- Skin of one corner of an air shower's side cabinet, on the side where the door latches: jamb, post face and part of the outer wall.
- Datum: foot of the edge between jamb and post face; x toward the outer wall, y into the passage, z up.
- Base below and roof at z = 1905, both reaching to x = 280.
- Service opening in the jamb's plane from y = 180. The next outer wall sheet starts at y = 485.
- Post face: indicator body 124 x 44, centred at x 140, z 1737.
- Jamb: door switch on two 3 mm studs, y 16.5, z 846 and 886. M5 panel screws at y 150, z 583, 868, 1198, 1483, and at y 97, z 548, into nuts on parts behind.
- 375 Pa inside from z 570 to 1496; separate stiffeners back the outer wall.
- In view; wiped with 70% isopropanol.
- 600 a year.

One folded sheet makes three faces, so neither corner in view has a joint. The jamb is 180 mm long, the post 280 and the outer wall 485. Flat, that is about 950 x 1905 mm, which a 1000 x 2000 sheet holds. Taking the outer wall on to the far end would not fit it.

The material is stainless 304, 1 mm thick, which stands isopropanol. Laser and brake suit 600 a year, and all three bends are parallel.

At the end of the outer wall a 15 mm flange turns inward. It meets the next sheet's flange inside the cabinet, where spot welds leave the outer face unmarked.

The holes for the M5 screws are 6.6 mm, since their nuts sit on separate welded parts and need some float. The indicator's opening is 124.4 x 44.4 mm, which leaves 0.2 a side. The two 3 mm holes seat the switch's studs.

The edges at top and bottom are brushed to a 0.2 mm chamfer for the people who handle the sheet. The two long cut edges, at the jamb's end and on the flange, are brushed to the same 0.2 mm. The jamb's borders the service opening, where a hand that reaches in could be cut on it if it stayed as the laser leaves it.

The model, in build123d:

```python
"""Latch shell."""

from build123d import *

DEPTH = 1500
HEIGHT = 2100
POST_W, MIDDLE_WALL_W = 280, 530
ROOF_H = 140
BASE_H = 55
SKIN_R = 3
EDGE_BREAK = 0.2  # on the cut edges all round the sheet
T = 1
SEAM = 15
JAMB_D = 180
END_Y = DEPTH / 2
ROOF_BASE = HEIGHT - ROOF_H
CABINET_H = ROOF_BASE - BASE_H
PANEL_GAP = 4
NOZZLE_PANEL_L = 1176
NOZZLE_PANEL_H = 990
PLENUM_Z = 1088
TAB_Y = 653
TAB_HOLE = 14
SEAT_ROW = NOZZLE_PANEL_H / 2 + PANEL_GAP - TAB_HOLE
RIB_ROWS = (-450, -165, 165, 450)
EAR_HOLE = 12
DOOR_Z = 38
DOOR_T = 45
STEP = 12  # in the edge, for the seal
EDGE_T = DOOR_T - STEP
EDGE_PLATE_Z = 893
MAGNET_DROP = 20
REED_OFFSET, REED_STUDS = 10, 40  # off the magnet's axis, where its field runs along the reed
REED_Z = DOOR_Z + EDGE_PLATE_Z - MAGNET_DROP + REED_OFFSET
INDICATOR_Z = 1792
INDICATOR_BODY = (124, 44, 14)
CLEAR = {3: 3.4, 4: 4.5, 5: 5.5, 6: 6.6, 8: 9}
TO_X = Location(Plane.YZ)


def grid(pitch, count=(2, 2), at=(0, 0)):
    return [(at[0] + (i - (count[0] - 1) / 2) * pitch[0], at[1] + (j - (count[1] - 1) / 2) * pitch[1]) for i in range(count[0]) for j in range(count[1])]


def pair(apart, at=(0, 0)):
    return grid((apart, 0), (2, 1), at)


EAR_SCREWS = [(-NOZZLE_PANEL_L / 2 - EAR_HOLE, y) for y in RIB_ROWS]


def folded(points, t, r=None):
    """Section of a folded or spun sheet. The points run along one face, the metal lies to their left; r is the inside radius."""
    face = [Vector(p) for p in points]
    ways = [(b - a).normalized() for a, b in zip(face, face[1:])]
    lefts = [Vector(-w.Y, w.X) for w in ways]
    back = [p + (a + b) * (t / (1 + a.dot(b))) for p, a, b in zip(face, lefts[:1] + lefts, lefts + lefts[-1:])]
    with BuildSketch() as section:
        Polygon(*face, *back[::-1], align=None)
        for k in range(1, len(face) - 1):
            outer, inner = (face[k], back[k]) if ways[k - 1].cross(ways[k]).Z > 0 else (back[k], face[k])
            fillet(section.vertices().sort_by_distance(inner)[0], r or t)
            fillet(section.vertices().sort_by_distance(outer)[0], (r or t) + t)
    return section.sketch


def break_edges(edges, size):
    """Brushed to a small chamfer; size 0 leaves them as the laser cuts them."""
    if size:
        chamfer(edges, size)


def end_edges(part, axis):
    """The outlines of a piece's two ends along that axis."""
    faces = part.faces().filter_by(axis).sort_by(axis)
    return faces[0].outer_wire().edges() + faces[-1].outer_wire().edges()


def cut_edges(part, t):
    """The long edges of a folded piece's cut faces, which are as wide as the sheet is thick."""
    narrow = part.faces().filter_by(GeomType.PLANE).filter_by(lambda f: 2 * f.area < t * f.outer_wire().length)
    return narrow.edges().filter_by(GeomType.LINE).filter_by(lambda e: e.length > SEAM)


def shell(way, edge):
    """One sheet from the side seam round the corner and the post to the jamb; origin at the post's middle, the cabinet lies toward way * y."""
    side, half = END_Y - MIDDLE_WALL_W / 2, POST_W / 2
    outline = [(-half, JAMB_D), (-half, 0), (half, 0), (half, side), (half - SEAM, side)]
    with BuildPart() as part:
        extrude(folded([(x, way * y) for x, y in outline][::way], T, SKIN_R), CABINET_H, dir=(0, 0, 1))
        break_edges(end_edges(part, Axis.Z) + cut_edges(part, T).filter_by(Axis.Z), edge)
        with Locations(Pos(-half, way * (END_Y - TAB_Y), PLENUM_Z - SEAT_ROW - BASE_H) * TO_X):
            Hole(CLEAR[6] / 2, T)
    return part.part


edge = EDGE_BREAK

with BuildPart() as part:
    add(shell(1, edge))
    with Locations((0, 0, INDICATOR_Z - BASE_H)):
        Box(INDICATOR_BODY[0] + 0.4, 2 * T, INDICATOR_BODY[1] + 0.4, mode=Mode.SUBTRACT)
    with Locations(*[Pos(-POST_W / 2, EDGE_T / 2, REED_Z - BASE_H + z) * TO_X for z, _ in pair(REED_STUDS)]):
        Hole(3 / 2, T)
    with Locations(*[Pos(-POST_W / 2, END_Y + y, PLENUM_Z - BASE_H + z) * TO_X for y, z in EAR_SCREWS]):
        Hole(CLEAR[6] / 2, T)

result = part.part
```
